A small pinion drives the gear inside an oil-filled housing. Its bearings need a carrier that fitters can pull out from outside, pinion included, while the large gear stays in place.

Datum: the shaft axis and the housing's outer face, plus inward. The housing bore is 45 mm. A 12 mm plate with a 46 mm hole covers the face, and the housing can be tapped M6 behind it. Two bearings, 15 x 35 x 11, lie from +16 to +27 and from -20 to -9. The teeth, 20 mm across, mesh at +42, and the large gear's side is at +32. A 15 x 35 x 7 shaft seal closes the outside.

A dished pulley runs round the outer end: stay within 120 mm diameter and above -32. Peak tooth force is 2 kN. Oil reaches the bore. Make 10 a year.

The teeth overhang the inner bearing by 20.5 mm, and the bearings are 36 mm apart. So 2 kN at the teeth becomes 2 x 56.5 / 36 = 3.1 kN at the inner one. Misaligned seats would load it further, so both seats are one 35 mm bore, turned in a single pass while the part is held on its finished pilot.

The sleeve is C45, 59 mm long, and fits the housing at 44.97 mm. Inside, a lip with a 30 mm opening stops the bearings and lets the 20 mm pinion through. A groove at the other end takes a circlip, and the seal follows it.

An O-ring groove 6 mm inside the housing face keeps the oil in; 3 mm of wall remains under it. The 76 mm flange is 6 mm thick and bears on the plate, with three M6 on a 62 mm circle. The outer end stops at -30, 2 mm short of the limit.

The part in FreeCAD (millimetres):

```python
"""Pinion cartridge. It holds the pinion's two bearings apart in one bore, and comes out with them while the large gear stays in place.

Z is the shaft axis, plus inward; the housing's outer face lies at z = -170.
"""

import math
import FreeCAD as App
import Part
from FreeCAD import Vector


def polar(radius, angle):
    return radius * math.cos(math.radians(angle)), radius * math.sin(math.radians(angle))


def bolt_circle(diameter, count, start=0):
    return [polar(diameter / 2, start + 360 * k / count) for k in range(count)]


CLEARANCE = {3: 3.4, 4: 4.5, 5: 5.5, 6: 6.6, 8: 9, 10: 11, 12: 13.5, 16: 17.5}
LEAD_IN = 0.5
HOUSING_X = 170
PINION_X = (-143, -115)
BALL_BORE, BALL_D, BALL_W = 15, 35, 11
PINION_SPACER = 25
PINION_BEARINGS = (PINION_X[0] - BALL_W, PINION_X[0] - 2 * BALL_W - PINION_SPACER)
CARTRIDGE_D, CARTRIDGE_X, CARTRIDGE_FLANGE, CARTRIDGE_FLANGE_T, CARTRIDGE_SCREWS = 45, (-200, -141), 76, 6, bolt_circle(62, 3, 30)
DRIVE_PLATE_T = 12
O_RING_GROOVE = (3.3, 2)
CIRCLIP_GROOVE = (37, (PINION_BEARINGS[1] - 1.8, PINION_BEARINGS[1] - 0.2))  # DIN 472


def about(width, middle=0):
    return middle - width / 2, middle + width / 2


def turned(profile):
    """Revolves (diameter, z) points about Z."""
    points = [Vector(d / 2, 0, z) for d, z in profile]
    face = Part.Face(Part.makePolygon(points + points[:1]))
    return face.revolve(Vector(0, 0, 0), Vector(0, 0, 1), 360)


CARTRIDGE_SEAT = -HOUSING_X - DRIVE_PLATE_T
CARTRIDGE_BACK = CARTRIDGE_SEAT - CARTRIDGE_FLANGE_T
CARTRIDGE_PROFILE = [(BALL_D + 2, CARTRIDGE_X[0]), (CARTRIDGE_D - 1, CARTRIDGE_X[0]), (CARTRIDGE_D, CARTRIDGE_X[0] + LEAD_IN), (CARTRIDGE_D, CARTRIDGE_BACK),
                     (CARTRIDGE_FLANGE, CARTRIDGE_BACK), (CARTRIDGE_FLANGE, CARTRIDGE_SEAT), (CARTRIDGE_D - 0.03, CARTRIDGE_SEAT), (CARTRIDGE_D - 0.03, CARTRIDGE_X[1] - 1),
                     (CARTRIDGE_D - 2, CARTRIDGE_X[1]), (BALL_D - 5, CARTRIDGE_X[1]), (BALL_D - 5, PINION_X[0]), (BALL_D, PINION_X[0]), (BALL_D, CARTRIDGE_X[0] + 1)]
CARTRIDGE_GROOVE = (CARTRIDGE_D - 2 * O_RING_GROOVE[1], about(O_RING_GROOVE[0], 6 - HOUSING_X))

part = turned(CARTRIDGE_PROFILE)
for (floor, (low, high)), mouth in ((CARTRIDGE_GROOVE, CARTRIDGE_FLANGE), (CIRCLIP_GROOVE, BALL_BORE)):
    part = part.cut(turned([(floor, low), (mouth, low), (mouth, high), (floor, high)]))
for x, y in CARTRIDGE_SCREWS:
    part = part.cut(Part.makeCylinder(CLEARANCE[6] / 2, CARTRIDGE_FLANGE_T, Vector(x, y, CARTRIDGE_BACK)))

result = part
Part.show(result)
```
